An HO gondola kit needs 20,000 air reservoirs a year: a dummy tank with round ends and a joint flange round its middle, lying across the car under a black polystyrene underframe. Its two mounting holes are 1.15 mm in diameter, 1 mm deep and 4.4 mm apart across the car, and from the point midway between them on the underframe's lower face there is free room 5.5 mm to either side across the car, 5.8 mm each way along it and 4.5 mm down. The buyer has plastic cement and no other means of fixing it.

The tank is black high-impact polystyrene, which the cement welds to the underframe. It is 3.2 mm in diameter and 8 mm long, with ends rounded by 0.7 mm and a flange 3.6 mm in diameter and 0.8 mm wide.

Its axis lies 2.0 mm below the face, so the flange clears the face by 0.2 mm and the lowest point hangs 3.8 mm down, inside the room.

Two posts of 1.6 mm stand up to the face and set the height. From them 1.0 mm pegs enter the holes by 0.9 mm, with 0.15 mm of play for cement. Two pegs also keep the tank square across the car.

The mould has two plates that part through the tank's axis. The barrel then releases both ways, and the pegs point along the pull.

The part in OpenSCAD (millimetres):

```openscad
// Air reservoir. The origin is the middle of the tank, on its axis; x runs across the car,
// and z up to the underframe's lower face at z = 2.

$fn = 96;

SIDES = [-1, 1];
FLOOR_Z = 15;
WEIGHT_T = 1.9;
NIP_H = 0.3;
WEIGHT_Z = FLOOR_Z - NIP_H - 2 * WEIGHT_T;
DECK_T = 1;
WELL_Z = WEIGHT_Z - DECK_T;
GEAR_Z = 7.9;
PEG_D = 1;
RESERVOIR_D = 3.2;
RESERVOIR_L = 8;
RESERVOIR_FILLET = 0.7;
RESERVOIR_PEGS = [for (s = SIDES) [s * 2.2, 0]];

// A post from the level of the brake gear up to the underframe, with the pin that is cemented there.
module peg() {
    post_h = WELL_Z - GEAR_Z;
    cylinder(r = 0.8, h = post_h);
    cylinder(d = PEG_D, h = post_h + DECK_T - 0.1);
}

module tank() {
    rotate([0, 90, 0])
        rotate_extrude()
            intersection() {
                offset(r = RESERVOIR_FILLET)
                    square([RESERVOIR_D - 2 * RESERVOIR_FILLET,
                            RESERVOIR_L - 2 * RESERVOIR_FILLET], center = true);
                translate([0, -RESERVOIR_L / 2])
                    square([RESERVOIR_D, RESERVOIR_L]);
            }
}

module band() {
    rotate([0, 90, 0])
        cylinder(r = RESERVOIR_D / 2 + 0.2, h = 0.8, center = true);
}

union() {
    tank();
    band();
    for (p = RESERVOIR_PEGS)
        translate(p) peg();
}
```
